- A small plunger that finds a robot axis's zero: a probe pushes it into a notch in the next link, and a spring lifts it out again.
- 7,500 a year, five to a robot.
- Datum: the seat of the cartridge that guides it; "down" is toward the notch.
- Cartridge bores: 8 across from 10 up to 2 up, 4.5 from there to 3 down, 3 from there to its nose at 8 down.
- The notch is a 90° vee, 1.5 deep, in a face 12 down. At rest the plunger must clear that face by at least 1 mm.
- Spring: 4.1 outside, 3.4 inside, standing 3 down, 8 long at rest, pushing with about 1 N.
- An E-clip for a 2.3 groove, 0.6 thick, stops the plunger at the nose.
- Coolant mist and dust; no plating, as the guide is close.

The plunger must slide freely for years in a damp place, without a coating that would use up its clearance. I turn it from 420 stainless bar, part it off and tumble it.

The shank is 2.96 in the guide of 3 and passes through the spring. A head of 7.96, 2 thick, slides in the bore of 8, takes the probe's push and gives the spring its upper seat, 5 above the datum.

The tip is a cone of about 90°, so it settles on both flanks of the vee and finds its middle. It ends 10.8 down, which clears the face by 1.2 at rest. To seat, the plunger travels about 2.5; the head has 3 before it meets the step in the bore, so the notch stops it first.

The clip's groove, 0.65 wide, starts exactly at the nose, 8 down.

The part in CadQuery (millimetres):

```python
"""Feeler."""

import cadquery as cq

PLAY = 0.04  # comes off a shaft that slides in
GAUGE_REACH = 12
GAUGE_NOSE = -8
FEELER_D = 3
FEELER_CLEAR = 1
FEELER_HEAD = 5
E_CLIP = (2.3, 6, 0.6)  # DIN 6799
FEELER_TIP = FEELER_CLEAR - GAUGE_REACH

shaft_r = (FEELER_D - PLAY) / 2
head_r = (8 - PLAY) / 2

feeler = (
    cq.Workplane("XZ")
    .polyline([
        (0, FEELER_TIP + 0.2),
        (0.2, FEELER_TIP + 0.2),
        (shaft_r, FEELER_TIP + FEELER_D / 2),
        (shaft_r, FEELER_HEAD),
        (head_r, FEELER_HEAD),
        (head_r, FEELER_HEAD + 2),
        (0, FEELER_HEAD + 2),
    ])
    .close()
    .revolve(360, (0, 0), (0, 1))
)

# E-clip groove
groove = (
    cq.Workplane("XY", origin=(0, 0, GAUGE_NOSE))
    .circle(FEELER_D)
    .circle(E_CLIP[0] / 2)
    .extrude(-(E_CLIP[2] + 0.05))
)

result = feeler.cut(groove)
```
